A holding brake squeezes its friction disc between a moving armature and a fixed plate. This is the fixed plate; heights are mm from its friction face.

- It rests on three spacers, 4.5 across, at radius 21.5 and at 100, 228 and 344 degrees. An M2.5 screw passes through each.
- Disc: outside diameter 37.6. Springs press it on with 98 N, and the plate reacts about 0.65 N m.
- A square hub turns in the middle; its corners sweep 26.4.
- Four M3 screws pass at radius 23.4, at 29 degrees and each quarter turn.
- The housing leaves 51.5 across, and its bearing boss starts at 2.45.
- The face must be flat and must not rust onto the lining during long standstill.
- Make 50,000 a year.

Flat, thin and full of cut-outs, the plate is blanked from DC01 in one stroke of a compound die. Both faces are then ground, because the disc has to lie flat, and nickel plated against rust.

It is 1.8 thick, which leaves 0.65 to the bearing boss. The outside is 49.6, clear of the housing. The bore of 29 passes the hub's corners with 1.3 to spare and leaves a friction band from 29 to 37.6.

The screws sit in open notches, 2.9 wide, that run out to the rim; the plate rests on the spacers and is clamped there. Four more notches, 4 wide, pass the M3 screws. Since the three spacer angles are uneven, the plate fits in only one turned position, so the M3 notches always line up.

The part in build123d (millimetres):

```python
"""Brake plate."""

from build123d import *

M2_5_CLEAR = 2.9
HOUSING_SCREW_R = 23.4
HOUSING_SCREW_ANGLE = 29
BRAKE_SCREW_R = 21.5
SPACER_ANGLES = (100, 228, 344)
SCREW_WAY = 4  # width of the notches that pass the M3 screws
FIXED_PLATE_T = 1.8
BRAKE_PLATE_D = 49.6
FIXED_PLATE_BORE = 29


def notches(radius, angles, width):
    """Round-ended slots from this radius outward."""
    with BuildSketch() as slots:
        with Locations(*[Rot(0, 0, a) * Pos(radius + 5, 0) for a in angles]):
            SlotCenterToCenter(10, width)
    return slots.sketch


def screw_ways():
    return notches(HOUSING_SCREW_R, [HOUSING_SCREW_ANGLE + a for a in (0, 90, 180, 270)], SCREW_WAY)


def brake_plate_outline(bore, notch, deeper=0):
    with BuildSketch() as plate:
        Circle(BRAKE_PLATE_D / 2)
        Circle(bore / 2, mode=Mode.SUBTRACT)
        add([notches(BRAKE_SCREW_R - deeper, SPACER_ANGLES, notch), screw_ways()], mode=Mode.SUBTRACT)
    return plate.sketch


with BuildPart() as plate:
    extrude(brake_plate_outline(FIXED_PLATE_BORE, M2_5_CLEAR), amount=FIXED_PLATE_T)

result = plate.part
```
